Inside a robot's tilting display, this fork joins the display's frame to two bearings on a fixed neck. From the tilt axis at mid-width, z toward the glass, the frame offers 2.9 mm screw bosses at (x, y) = (±20, −16) and (±20, 39), their tips at z = 30; the bearings, 21 mm outside, sit 1 mm proud in housings bolted to faces at x = ±33.5 with M3 screws at (y, z) = (−13.4, 11.2) and (13.4, −11.2). On the +x face a gearmotor with a 17 mm round pilot at (28.3, 13.2) takes M3 screws at (42, 5) and (42, 21). The neck is one piece with trunnions out to x = ±40, and a 100 N sideways push may land on one bearing; 20,000 a year.

The neck can't be threaded through closed holes, because its trunnions reach beyond both cheeks. Each cheek therefore has an open slot, 21.1 mm wide, which faces away from the glass. The neck slides in, and the bearings then drop into the slot's round end, which centres them.

Steel sheet 1.5 mm thick, folded into a U, gives both cheeks and the web that screws to the frame. The push bends one cheek about the web: 100 × 28.5 mm on a section 71 mm wide is 107 MPa, which this steel carries. Plastic of that strength would need far thicker cheeks.

The cheeks taper below the axis, with corners of 3 mm radius. Holes of 4.2 mm take clinched M3 nuts, since 1.5 mm of sheet is too thin for threads. The pilot hole sets the motor's distance from the tilt axis. One progressive die pierces and folds the piece, so the hole patterns of both cheeks keep their places.

The part in CadQuery (millimetres):

```python
"""Yoke. The steel fork between the bezel and the two bearings"""

import math
import cadquery as cq

SHEET = 1.5
COARSE = 0.8
SEAT_Z = 30
YOKE_SCREWS, YOKE_X, YOKE_Y = [(x, y) for x in (20, -20) for y in (-16, 39)], 32, (-24, 47)
CHEEK = [(47, 0), (18, -16), (-10, -16), (-24, -2)]
CHEEK_SLOT = 21.1
HOUSING_TURN = 140
HOUSING_EAR = 17.5
SECTOR_Z = 60
TILT_PINION_Z = 18
PINION_TURN = 25
GEARBOX_SCREWS = [(42, 5), (42, 21)]


def sin(angle):
    return math.sin(math.radians(angle))


def cos(angle):
    return math.cos(math.radians(angle))


def polar(r, angle):
    return r * cos(angle), r * sin(angle)


PINION_AT = polar(COARSE * (SECTOR_Z + TILT_PINION_Z) / 2, PINION_TURN)
HOUSING_SCREWS = [polar(HOUSING_EAR, HOUSING_TURN + k) for k in (0, 180)]

BEND_R = 1.5
YOKE_HOLE, YOKE_NUT_HOLE, GEARBOX_PILOT, CHEEK_R = 3.3, 4.2, 17, 3

x = YOKE_X + SHEET
r = CHEEK_SLOT / 2

# the cheeks' outline, as a block with the outer bends
block = (
    cq.Workplane("YZ")
    .polyline([(YOKE_Y[0], SEAT_Z), (YOKE_Y[1], SEAT_Z), *CHEEK])
    .close()
    .extrude(x, both=True)
    .edges("|X")
    .filter(lambda e: e.Center().z < SEAT_Z / 2)
    .fillet(CHEEK_R)
    .faces(">Z")
    .edges("|Y")
    .fillet(BEND_R + SHEET)
)

# the room between the cheeks, with the inner bends
room = (
    cq.Workplane("XY", origin=(0, 0, SEAT_Z - SHEET - 60))
    .box(2 * YOKE_X, 200, 60, centered=(True, True, False))
    .faces(">Z")
    .edges("|Y")
    .fillet(BEND_R)
)

# the slot in both cheeks, open at the rim
slot = (
    cq.Workplane("YZ")
    .transformed(rotate=(0, 0, HOUSING_TURN + 90))
    .moveTo(0, r)
    .threePointArc((-r, 0), (0, -r))
    .lineTo(40, -r)
    .lineTo(40, r)
    .close()
    .extrude(x, both=True)
)

housing_holes = cq.Workplane("YZ").pushPoints(HOUSING_SCREWS).circle(YOKE_NUT_HOLE / 2).extrude(x, both=True)
gearbox_holes = cq.Workplane("YZ").pushPoints(GEARBOX_SCREWS).circle(YOKE_NUT_HOLE / 2).extrude(x)
pilot = cq.Workplane("YZ").pushPoints([PINION_AT]).circle(GEARBOX_PILOT / 2).extrude(x)
yoke_holes = (
    cq.Workplane("XY")
    .workplane(offset=SEAT_Z - SHEET)
    .pushPoints(YOKE_SCREWS)
    .circle(YOKE_HOLE / 2)
    .extrude(SHEET)
)

result = (
    block.cut(room)
    .cut(slot)
    .cut(housing_holes)
    .cut(gearbox_holes)
    .cut(pilot)
    .cut(yoke_holes)
)
```
